- Holds the front end of a gantry's guide rod and the axle of its belt's idler pulley. One stands at each side, turned half a turn; 600 a year.
- Datum: the post's centre on the deck; x along the rod, y toward the machine's middle, z up.
- Rod: 12 mm, along x at z 59. It must be held without play and be removable from the front, with screws reached from +y.
- Axle: 8 mm, along y at z 42, in two flanged ball bearings 16 x 5 (flange 18 x 1.1), outer faces at y ±15. The pulley starts at y -15.5.
- Deck, 10 thick: M5 screws from below at y ±9; 4 mm dowels stand 8 high at (-7,-10) and (7,10).
- Limit switch on the -y side, at the machine's right only: two M2 screws at z 61.25 and 70.75.
- Loads: 34 N down on the rod; 370 N belt pull along x at y -29.
- Room: x ±13, z up to 95. At the machine's left, a reel plate stands against the post's face at x -11, up to z 29.

Two crossing bores must stand true to the deck, so the post is one milled block of 6061 aluminium, 22 x 30 x 79 mm. The 30 mm width follows from the bearings, whose flanges sink into 1.1 mm recesses on both sides.

The rod's bore is slit by 1 mm from its centre to the top. Two M4 screws, 11 mm apart and 13 mm above the rod's axis, close it. Their heads are sunk in the +y face, away from the pulley. This grips the rod along 22 mm without marking it, and the clamped rod also ties the post against the belt's pull. Both ends of the bore have a 0.5 mm lead-in.

One bore of 15.99 mm runs through for both bearings, which keeps them in line. Three millimetres of metal remain between it and the rod. M5 threads 12 mm deep take the screws from below, and the two dowels fix the post's direction, which screws in clearance holes would not.

CAD program (FreeCAD, mm):

```python
"""Front post."""

import FreeCAD as App
import Part
from FreeCAD import Vector

X, Y, Z = Vector(1, 0, 0), Vector(0, 1, 0), Vector(0, 0, 1)
SIDES = (-1, 1)
PITCH = {2: 0.4, 2.5: 0.45, 3: 0.5, 4: 0.7, 5: 0.8, 6: 1}
CLEAR = {2: 2.4, 2.5: 2.9, 3: 3.4, 4: 4.5, 5: 5.5}
SINK = {2.5: 5, 3: 6, 4: 8}  # counterbores for cap screws
LEAD_IN, TIGHT, BEARING_TIGHT = 0.5, 0.02, 0.01  # the dowels' holes are 0.02 over size, the bearings' bore 0.01 under
DOWEL_D = 4
BASE_TOP = 100
DECK_T = 10
DECK = BASE_TOP + DECK_T
POST_T, POST_W, POST_TOP = 22, 30, 189
ROD_D = 12
ROD_Z = 169
SHAFT_Z = 152
POST_SCREW, CLAMP_Z, CLAMP_X, SLIT = 9, 182, 5.5, 1
POST_DOWELS = [(s * 7, s * 10) for s in SIDES]  # two, so that the bores stand in line
SWITCH_Z = 176
SWITCH_HOLES = 9.5
BEARING_D = 16
BEARING_FLANGE = (18, 1.1)


def block(x, y, z):
    return Part.makeBox(x[1] - x[0], y[1] - y[0], z[1] - z[0], Vector(x[0], y[0], z[0]))


def about(size, middle=0):
    return middle - size / 2, middle + size / 2


def bore(part, points, way, d, depth):
    for p in points:
        part = part.cut(Part.makeCylinder(d / 2, depth, Vector(*p), way))
    return part


def lead_in(part, points, way, d):
    for p in points:
        part = part.cut(Part.makeCone(d / 2 + LEAD_IN, d / 2, LEAD_IN, Vector(*p), way))
    return part


def tapped(part, points, way, m, depth):
    """Blind threads, with the tap drill's hole under them."""
    part = bore(part, points, way, m, depth)
    return bore(part, points, way, m - PITCH[m], depth + 2.5 * PITCH[m])


def sunk(part, points, way, m, depth):
    """Counterbored holes for cap screws."""
    part = bore(part, points, way, CLEAR[m], depth)
    return bore(part, points, way, SINK[m], m + 0.5)


def make_front_post():
    """+y faces the machine's middle; z counts from the bench, and the deck's top lies at 110."""
    part = block(about(POST_T), about(POST_W), (DECK, POST_TOP))
    part = bore(part, [(-POST_T / 2, 0, ROD_Z)], X, ROD_D, POST_T)
    for s in SIDES:
        part = lead_in(part, [(s * POST_T / 2, 0, ROD_Z)], X * -s, ROD_D)
        part = bore(part, [(0, s * POST_W / 2, SHAFT_Z)], Y * -s, BEARING_FLANGE[0] + 0.5, BEARING_FLANGE[1])
    part = bore(part, [(0, -POST_W / 2, SHAFT_Z)], Y, BEARING_D - BEARING_TIGHT, POST_W)
    part = part.cut(block(about(POST_T), about(SLIT), (ROD_Z, POST_TOP)))
    clamps = [(s * CLAMP_X, POST_W / 2, CLAMP_Z) for s in SIDES]
    part = bore(part, clamps, Y * -1, 4, POST_W)
    part = sunk(part, clamps, Y * -1, 4, POST_W / 2)
    part = tapped(part, [(0, -POST_W / 2, z) for z in about(SWITCH_HOLES, SWITCH_Z)], Y, 2, 5)
    part = tapped(part, [(0, s * POST_SCREW, DECK) for s in SIDES], Z, 5, 12)
    part = bore(part, [(*p, DECK) for p in POST_DOWELS], Z, DOWEL_D + TIGHT, 9)
    return part.removeSplitter()


result = make_front_post()
Part.show(result)
```
